Please design the removable back cover of a robotic hand, 100 a year. Technicians take it off backward to reach the drives. Origin on the wrist axis at the collar's top edge; y backward, z up.

- Front cover: its edge lies at y = 4.85. The common outline is 57 mm wide at the collar and 87 mm at z = 53.
- Frame: M2 inserts facing sideways at x = ±36.5, z = 25 and x = ±31.3, z = 13, both at y = 10; two facing back at x = ±21, y = 11.3, z = 83.5. Screws are 5 mm long with 4 mm heads.
- Inside: motors and housings reach y = 13.5 between z = 40 and 78.
- Four knuckle gears, 16 mm across and 4.4 mm wide, turn about crosswise axes, with their centres at y = −3.7, x = −31.7, −10.7, 10.3, 30.8, z = 86, 86, 85, 83.5; the last two are fanned 7° and 12.5°. Their worms, 8 mm across, stand upright 10.7 mm behind, in housings that end 7.4 mm above the gears' axes. Keep fingers off both. The hand's own fingers, when straight, stand over the gears from 10 mm above the axes.

Nothing may stand beyond y = 35. Dry rooms, light handling.

A freely curved cover with inside features, at 100 a year, does not repay a mould, so it is sintered in PA12 with a 1.8 mm wall. It is built with the outside down, where the skin comes out smoothest.

The edge stops at y = 5.15, which leaves an even 0.3 mm seam to the front cover. The back is a flat panel that clears the motors. Six screw seats stand inward to the frame. Each leaves 2.3 mm under the screw head, so that 2.7 mm of a 5 mm screw enters the insert.

Over each knuckle the shell grows a hood that covers worm and gear. Its top lies 9.5 mm above the gear's axis, 0.5 mm under the straight fingers. A printed roof over the gear would have room for only 1.2 mm, which is too thin. It would be a tongue 6.7 mm wide and 10.7 mm long, and a push of only 2 N on its front edge would bend it until it touches the gear, which light handling will do. The printed roof, 1 mm thick, therefore covers only the worm, 0.3 mm above the housing. On it lies a flat plate of 0.8 mm stainless spring steel, which reaches over the gear as the tongue. It clears the gear by 0.7 mm, and 20 N on its front edge bend it by about 0.2 mm.

Two printed pegs hold each plate. They pass through its countersunk holes and are melted flush with a hot tip; until then they stand 0.6 mm above it. Under a push the plate tips over the front ends of the hood's side walls, 12.3 mm from its front edge and 4.7 mm from the pegs. At 20 N each peg is pulled with 20 × 12.3 / 4.7 / 2 = 26 N, or 8 MPa, and PA12 bears over 40 MPa. The plates are tumbled, so that no edge is sharp. The hood's rear top edge stays square under the plate: it is sharp inside, and a rounding of 3 mm outside would leave only 0.4 mm of wall.

The hood keeps fingers off the worm, but not wholly off the gear. The plate ends 3 mm in front of the gear's axis, and when a finger of the hand is bent, about 7 mm stay open between the two, where a fingertip can reach the teeth. The fingers' designer is therefore asked for a thin rubber flap on each finger, 15 mm long, that is glued to the finger's back over 4 mm, lies over this gap and 4 mm of the plate, and slides back over the hood as the finger opens. Without the flaps, the gears are not safe to touch. The hoods are open toward the front, so the whole cover still pulls off straight backward.

The model, in CadQuery, is of the printed cover, with its pegs not yet melted. One steel plate is drawn beside it, under the name plate:

```python
"""Back shell. Here the collar's top edge, the brief's z = 0, lies at z = 159."""

import math
import cadquery as cq

COLLAR_Z = 144.7
COLLAR_TOP = 159
PALM = [(COLLAR_TOP - 0.5, 28, -27.9, 27.9, 2, 2, 0, 0), (163, 30.3, -24, 26.2, 2.3, 2.3, 1, 0.5), (168, 33.8, -20.5, 23.7, 2.8, 2.7, 2.5, 1.5),
        (175, 37.7, -18.6, 21.9, 3.2, 3.2, 4, 3), (184, 40.7, -18, 21, 3.4, 3.6, 4, 3.5), (196, 42.6, -17, 20.7, 3.6, 3.7, 4, 3.5), (212, 43.3, -15.5, 20.2, 3.8, 3.8, 4, 3),
        (228, 43.2, -14.5, 18.7, 4, 4.1, 4, 2), (238, 42.6, -14, 17.3, 4, 4.2, 4, 1), (252, 41.2, -13.5, 14.7, 4, 4.2, 4, 0)]
BACK_PANEL = [(29, 157), (25, 163), (22.2, 168), (20.3, 175), (19.6, 184), (19.4, 196), (19, 212), (17.7, 228), (16.4, 238), (13.6, 254)]  # side view of the flat on the hand's back
SHELL_WALL, SEAM_Y, SEAM_GAP = 1.8, 5, 0.3
CREST_Y, CREST_Z, BROW_Y, BROW_Z, CREST_FALL = 6, 249.5, -14, 235.5, 6
SIDE_SCREWS = [(184, 36.5), (172, 31.3)]  # height, and x of the frame's face
SIDE_SCREW_Y, SIDE_BOSS = 10, 2.3
BACK_SCREW_X, BACK_SCREW_Z, BACK_SCREW_Y = 21, 242.5, 11.3
CENTRES = 10.7
WORM_TIP_D = 8
BLOCK_Z = (-14, -8.4)
BLOCK_X = 6.2
BLOCK_Y = 6.5
FORK_OUT = (-7.3, 8.7)
FORK_TOP = 7.4
LUG_BACK = 9
PLATE_T = 2.9
EAR_X = 8.4
EAR_W = 3.4
MOTOR_W = 10
MOTOR_H = 12
MOTOR_L = 24
ENCODER_L = 4.4
MOTOR_Z = BLOCK_Z[0] - PLATE_T
MOTOR_END = MOTOR_Z - MOTOR_L - ENCODER_L
FINGERS = {"Index": (-31, 245, 0), "Middle": (-10, 245, 0), "Ring": (11, 244, 7), "Little": (31.5, 242.5, 12.5)}  # x, z and fan of the knuckle
KNUCKLE_Y = -3.7
DRIVE_SHIFT = -sum(FORK_OUT) / 2
CHEEK_R = 7.3
GAP = 0.3
HOOD_IN, HOOD_T = FORK_TOP + GAP, 1.2
ROOF_T = 1  # the hood's printed roof
PEG_D, PEG_HIGH, PEGS = 2, 1.4, [(-5.2, 14), (5.2, 14)]  # melted flush into the plate's countersinks


def sin(degrees):
    return math.sin(math.radians(degrees))


def cos(degrees):
    return math.cos(math.radians(degrees))


def block(x0, x1, y0, y1, z0, z1):
    return cq.Workplane("XY", origin=(x0, y0, z0)).box(x1 - x0, y1 - y0, z1 - z0, centered=False)


def bore(places, d, z0, z1):
    """Round tools from z0 to z1 of each place."""
    tools = cq.Workplane("XY")
    for place in places:
        tools.add(cq.Workplane(place).workplane(offset=z0).circle(d / 2).extrude(z1 - z0))
    return tools


def section(z, half, y0, y1, n0, n1, mid, heel):
    """A closed curve at height z. n: 2 an ellipse, 3 full, 6 nearly square. The heel swells the front toward +x."""
    points, count = [], 10
    for quarter, (reach, n) in enumerate([(y0 - mid, n0), (y1 - mid, n1), (y1 - mid, n1), (y0 - mid, n0)]):
        fine = []
        for k in range(201):
            turn = 90 * (quarter - 1 + k / 200)
            u, v = math.copysign(round(abs(cos(turn)), 12) ** (2 / n), cos(turn)), round(abs(sin(turn)), 12) ** (2 / n)
            swell = heel * v * math.exp(-((u - 0.76) / 0.22) ** 2) * (quarter == 0)
            fine.append(cq.Vector(half * u, mid + reach * v - swell, z))
        run = [0]
        for a, b in zip(fine, fine[1:]):
            run.append(run[-1] + (b - a).Length)
        for s in [run[-1] * k / count for k in range(count)]:
            i = sum(length <= s for length in run) - 1
            points.append(fine[i] + (fine[i + 1] - fine[i]) * ((s - run[i]) / (run[i + 1] - run[i])))
    points = points[count:] + points[:count]
    return cq.Wire.assembleEdges([cq.Edge.makeSpline(points, periodic=True, parameters=list(range(len(points) + 1)))])


def sculpted(rows, count):
    """A smooth solid along z through rows, lofted at even steps on curves that never overshoot them."""
    steps = [math.hypot(b[0] - a[0], max(abs(v - u) for u, v in zip(a[1:4], b[1:4]))) for a, b in zip(rows, rows[1:])]
    rates = [[(v - u) / h for u, v in zip(a, b)] for a, b, h in zip(rows, rows[1:], steps)]
    slopes = [rates[0], *([2 * p * q / (p + q) if p * q > 0 else 0 for p, q in zip(a, b)] for a, b in zip(rates, rates[1:])), rates[-1]]
    wires = []
    for i in range(count):
        s, k = i * sum(steps) / (count - 1), 0
        while k < len(steps) - 1 and s > steps[k]:
            s, k = s - steps[k], k + 1
        t, h = s / steps[k], steps[k]
        wires.append(section(*[(1 + 2 * t) * (1 - t) ** 2 * a + t * (1 - t) ** 2 * h * p + t * t * (3 - 2 * t) * b + t * t * (t - 1) * h * q
                               for a, b, p, q in zip(rows[k], rows[k + 1], slopes[k], slopes[k + 1])]))
    return cq.Solid.makeLoft(wires)


BACK_SIDES = [cq.Plane((side * x, SIDE_SCREW_Y, z), (0, 1, 0), (side, 0, 0)) for side in (-1, 1) for z, x in SIDE_SCREWS]
BACK_TOPS = [cq.Plane((side * BACK_SCREW_X, BACK_SCREW_Y, BACK_SCREW_Z), (1, 0, 0), (0, 1, 0)) for side in (-1, 1)]


def palm(wall=0.0):
    """The palm's skin, or with wall the room inside it."""
    rows = []
    for k, (z, half, y0, y1, *rest) in enumerate(PALM):
        a, b = PALM[max(k - 1, 0)], PALM[min(k + 1, len(PALM) - 1)]
        thick = [wall * math.hypot(1, (b[i] - a[i]) / (b[0] - a[0])) for i in (1, 2, 3)]
        rows.append((z, half - thick[0], y0 + thick[1], y1 - thick[2], *rest))
    lean = (CREST_Z - BROW_Z) / (CREST_Y - BROW_Y)
    above = (
        cq.Workplane("YZ")
        .polyline([(BROW_Y - 20, BROW_Z - 20 * lean - wall * 1.2), (CREST_Y - wall * 0.55, CREST_Z - wall), (40, CREST_Z - wall), (40, 280), (BROW_Y - 20, 280)])
        .close()
        .extrude(60, both=True)
    )
    panel = [(y - wall, z - wall / 3) for y, z in BACK_PANEL]
    behind = (
        cq.Workplane("YZ")
        .moveTo(40, 260)
        .lineTo(40, COLLAR_Z)
        .lineTo(*panel[0])
        .spline(panel[1:], includeCurrent=True)
        .close()
        .extrude(60, both=True)
    )
    return (
        cq.Workplane(obj=sculpted(rows, 20))
        .cut(behind)
        .cut(block(-50, 50, -50, 50, COLLAR_Z, COLLAR_TOP + GAP - wall / 4))  # the covers end above the collar, so that this one comes off straight backward
        .cut(above)
        .cut(above.rotate((3, 0, CREST_Z), (3, 1, CREST_Z), CREST_FALL))
    )


def drive_room(top, clear=0.4):
    """The room of a finger's drive, up to top."""
    back, ear = CENTRES + BLOCK_Y + clear, CENTRES - BLOCK_Y
    gearbox = block(-BLOCK_X - clear, BLOCK_X + clear, 0, back, MOTOR_Z - clear, top).edges("|Z and >Y").fillet(2)
    ears = (
        cq.Workplane("XY", origin=(0, 0, MOTOR_Z - 2))
        .polyline([(-EAR_X - clear, ear - clear), (0, ear - clear), (0, CENTRES + 5.5), (-EAR_X - clear, ear + EAR_W + clear)])
        .close()
        .extrude(top - MOTOR_Z + 2)
    )
    motor = block(-MOTOR_W / 2 - clear, MOTOR_W / 2 + clear, 2, CENTRES + MOTOR_H / 2 + clear, MOTOR_END - 2, MOTOR_Z)
    fork = block(FORK_OUT[0] - clear, FORK_OUT[1] + clear, 0, LUG_BACK + clear, BLOCK_Z[0] - clear, HOOD_IN)
    return gearbox.union(ears).union(motor).union(fork)


seam, r = SEAM_Y + SEAM_GAP / 2, CHEEK_R + 0.4
rear, top, left, right = CENTRES + WORM_TIP_D / 2 + 0.4, HOOD_IN + ROOF_T, -BLOCK_X - 0.4, BLOCK_X + 0.4
hollow = palm(SHELL_WALL).cut(bore(BACK_SIDES + BACK_TOPS, 6.4, 0, 9))
hood = (  # over each knuckle's worm
    block(left - HOOD_T, right + HOOD_T, r, rear + 1.3, 0, top)
    .faces(">Z")
    .workplane(origin=(0, 0, top))
    .pushPoints(PEGS)
    .circle(PEG_D / 2)
    .extrude(PEG_HIGH)
)
room = (
    drive_room(BLOCK_Z[1] + 2, GAP)
    .union(block(left, right, 0, rear, BLOCK_Z[1], HOOD_IN))
    .union(block(left - HOOD_T - GAP, 0, 0, LUG_BACK + GAP, -GAP, HOOD_IN))
)

shell = palm().cut(hollow).cut(block(-60, 60, -40, seam, 140, 270))
for x, z, fan in FINGERS.values():
    at = cq.Location((x, KNUCKLE_Y, z), (0, 1, 0), fan) * cq.Location((DRIVE_SHIFT, 0, 0))
    shell = shell.union(hood.val().moved(at)).cut(room.val().moved(at))
shell = shell.cut(bore(BACK_SIDES + BACK_TOPS, 2.3, -1, SIDE_BOSS)).cut(bore(BACK_SIDES + BACK_TOPS, 4.6, SIDE_BOSS, 9))

result = shell
```
